The cables to a robot's joints rise through a fixed steel tube on its swing axis. Protect them from the steel.

The tube has a 42 mm bore and is 162 mm long from rim to rim. Its upper rim is about 44.5 mm across outside, and its lower end is a flat 80 mm flange. Both rims are sharp enough to cut a wire, so bore and rims must be covered.

The cables form a greased bundle of 17 mm in a loose braid. They are tied on the axis above and 92 mm beside it below, with 470 mm of cable between, and twist by 165 degrees each way as the arm swings. The bundle needs several millimetres of room all round. Whatever protects them has to stay put without service. 800 arms are built a year.

A single sleeve can't have a flange at both ends and still go into the tube. So I use two equal liners, one pushed in from each end. Each reaches 80.8 mm into the bore, which leaves a gap of only 0.4 mm in the middle.

Acetal slides well on greased braid and turns cleanly from tube. The sleeve is 42.15 mm outside, so it presses into the 42 mm bore with 0.15 mm of interference, a strain of 0.36 %. Its bore is 37 mm: that leaves a wall of about 2.5 mm and 10 mm of room round the bundle.

A flange of Ø48 × 4 mm covers the steel rim and stops the liner at its depth. The mouth is rounded with a 4 mm radius, the full thickness of the flange, so the braid meets no edge where it leaves the tube. A chamfer at the inner end starts the press fit.

The part in CadQuery (millimetres):

```python
"""J1 tube liner. One from each end lines the whole tube, and its bell mouth covers the steel rim."""

import cadquery as cq

LEAD_IN = 0.5
END_GAP = 0.2
DECK_UNDER = 112
J1_TUBE_GRIP = 4
J1_TUBE_BORE, LINER_BORE, LINER_PRESS, LINER_FLANGE, LINER_MOUTH = 42, 37, 0.15, (48, 4), 4
FLOOR_Z = 267

J1_TUBE_LONG = FLOOR_Z + 3 - DECK_UNDER
LINER_LONG = (J1_TUBE_LONG + J1_TUBE_GRIP) / 2 - END_GAP

liner = (
    cq.Workplane("XY")
    .circle(LINER_FLANGE[0] / 2)
    .extrude(LINER_FLANGE[1])
    .faces("<Z")
    .workplane()
    .circle((J1_TUBE_BORE + LINER_PRESS) / 2)
    .extrude(LINER_LONG)
    .faces(">Z")
    .workplane()
    .hole(LINER_BORE)
)
liner = liner.faces(">Z").edges(cq.selectors.RadiusNthSelector(0)).fillet(LINER_MOUTH)
liner = liner.faces(">Z").edges(cq.selectors.RadiusNthSelector(-1)).chamfer(LEAD_IN)
liner = liner.faces("<Z").edges(cq.selectors.RadiusNthSelector(0)).chamfer(LEAD_IN)
liner = liner.faces("<Z").edges(cq.selectors.RadiusNthSelector(-1)).chamfer(1)

result = liner
```
